- Holds a small air valve down on an aluminium rail; two screws per valve, removed from above for service.
- Datum: the rail's top face. The head seats on glass-filled nylon 31 mm up, at the bottom of a recess 5 mm in diameter and 2 deep.
- The hole through the plastic is 2.2 mm at its narrowest and 2.5 at the head's seat.
- Rail thread: M2 x 0.4, tapped 5.8 deep.
- Air at 8 bar lifts a valve with up to about 120 N, shared by both screws. They must also squeeze a rubber gasket until the faces touch.
- Tightened to 0.25 Nm with a cross-head driver.
- Indoor air, -5 to 50 °C.
- 320,000 a year.

The grip is 31 mm, far longer than common M2 screws allow, so this one is made to order. At 320,000 a year it is cold headed and its thread rolled.

It is 36 mm long under the head. That puts 5 mm, 2.5 diameters, into the aluminium and stops 0.8 mm short of the thread's end. Only the last 8 mm is threaded.

At 0.25 Nm the clamp is about 0.25 / (0.2 x 0.002) = 625 N, ten times the 60 N of air load on each screw. On the thread's 2.07 mm² that is 302 MPa, so 23MnB4 is hardened to class 8.8, which yields at 640 MPa. Zinc plating keeps off rust.

The pan head is 4 mm wide and 1.6 mm high, and stays below the recess's rim. It presses on the nylon with about 80 MPa, so creep is to be tested.

The part in build123d (millimetres):

```python
"""Mounting screw, tip down; z = 0 is the head's underside, 31 mm above the rail's top face."""

from build123d import *

M2 = (2, 0.4, 1.6)
MOUNTING_SCREW = (36, 4, 1.6)
RECESS_DEPTH = 0.9
CUT = Mode.SUBTRACT


def turned(*outline):
    """An outline of (diameter, z) revolved about z."""
    with BuildPart() as piece:
        with BuildSketch(Plane.XZ):
            Polygon(*[(d / 2, z) for d, z in outline], align=None)
        revolve(axis=Axis.Z)
    return piece.part


def screw_outline(length, head, height):
    """Diameter and z of a long M2 screw with a pan head, from its tip."""
    return [(0, -length), (M2[0], -length), (M2[0], 0), (head, 0), (head, height - 0.8), (head - 0.4, height - 0.3), (head - 1.2, height), (0, height)]


def cross_recess(arm=1, web=0.3):
    quarter = [(arm, -web), (arm, web), (web, web)]
    return [(c * x - s * y, s * x + c * y) for c, s in ((1, 0), (0, 1), (-1, 0), (0, -1)) for x, y in quarter]


def long_screw(length, head, height):
    with BuildPart() as screw:
        add(turned(*screw_outline(length, head, height)))
        with BuildSketch(Plane.XY.offset(height)):
            Polygon(*cross_recess(), align=None)
        extrude(amount=-RECESS_DEPTH, mode=CUT)
    return screw.part


result = long_screw(*MOUNTING_SCREW)
```
